Design the fast shaft of a hollow yaw drive in a surgical arm. It joins a frameless motor to a reducer's input. Distances run back from the reducer's input face.
- The input is 32 mm in diameter with a 19 mm bore and three M3 threads on a 25.5 mm circle.
- The rotor, 40 mm in bore, sits from 4.5 to 18.5 mm and is bonded.
- The brake's hub, 40 mm in bore with flats 38 mm apart, sits from 27.5 to 42.5 mm.
- A magnet ring for the motor's encoder, 40 mm in bore, sits from 47 to 52 mm.
- Through the middle passes a slower tube, 17.8 mm in diameter. At 47 to 52 mm it carries a second magnet ring, 28 mm across, read from the same board.
- The stator's bore is 51 mm.
- Speed is 1,000 rpm, torque 0.75 N m.
- 80 a year.

Torque is small here; what counts is that three rings run true and that a second encoder fits inside. I turn the shaft as a cup from stainless 303, which is not magnetic and so does not carry flux between the two magnet rings.

The cup's wall is 40 mm outside and 33 mm inside. The inner ring of 28 mm therefore turns freely with 2.5 mm all round. The floor is 4 mm thick, with a 19 mm hole for the tube, and three M3 screws go through it into the reducer from inside the cup.

A 3 mm deep rim of 32.04 mm fits over the input and centres the shaft. Outside, a 44 mm collar gives the rotor a shoulder to be bonded against. Rotor, brake hub and encoder ring all go on from the open end over one diameter, 39.97 mm, turned in one setting. Flats 38 mm apart start behind the rotor and drive the hub.

The part in CadQuery (millimetres):

```python
"""Rotor shaft."""

import cadquery as cq

YAW_HOUSING = 60
STATOR_Z = (8, 18)
ROTOR_BORE = 40
YAW_RINGS_Z = -27.5
WAVE_INPUT_Z = -35.5
CLEAR = {2: 2.4, 3: 3.4, 4: 4.5, 5: 5.5, 6: 6.6, 8: 9, 10: 11, 12: 13.5, 16: 17.5}


def turn(*profile):
    """A profile of (diameter, z) about z."""
    return cq.Workplane("XZ").polyline([(d / 2, z) for d, z in profile]).close().revolve(360, (0, 0, 0), (0, 1, 0))


YAW_INPUT = YAW_HOUSING + WAVE_INPUT_Z


def make_rotor_shaft():
    """A cup on the reducer's input; it carries the rotor, the brake's hub and the encoder ring. The input's face lies at z = 24.5, and the brief's distances run from there toward -z."""
    d, rotor, end = ROTOR_BORE - 0.03, STATOR_Z[1] + 2, YAW_RINGS_Z
    shaft = turn((33, end), (d - 1, end), (d, end + 0.5), (d, rotor), (44, rotor), (44, YAW_INPUT + 3), (32.04, YAW_INPUT + 3), (32.04, YAW_INPUT), (19, YAW_INPUT), (19, YAW_INPUT - 4), (33, YAW_INPUT - 4))
    flats = (
        cq.Workplane("XY", origin=(0, 0, end))
        .rarray(ROTOR_BORE, 1, 2, 1)
        .rect(ROTOR_BORE - 38, ROTOR_BORE + 2)
        .extrude(-3 - end)
    )
    screws = (
        cq.Workplane("XY", origin=(0, 0, YAW_INPUT - 4))
        .polarArray(25.5 / 2, 0, 360, 3)
        .circle(CLEAR[3] / 2)
        .extrude(4)
    )
    return shaft.cut(flats).cut(screws)


result = make_rotor_shaft()
```
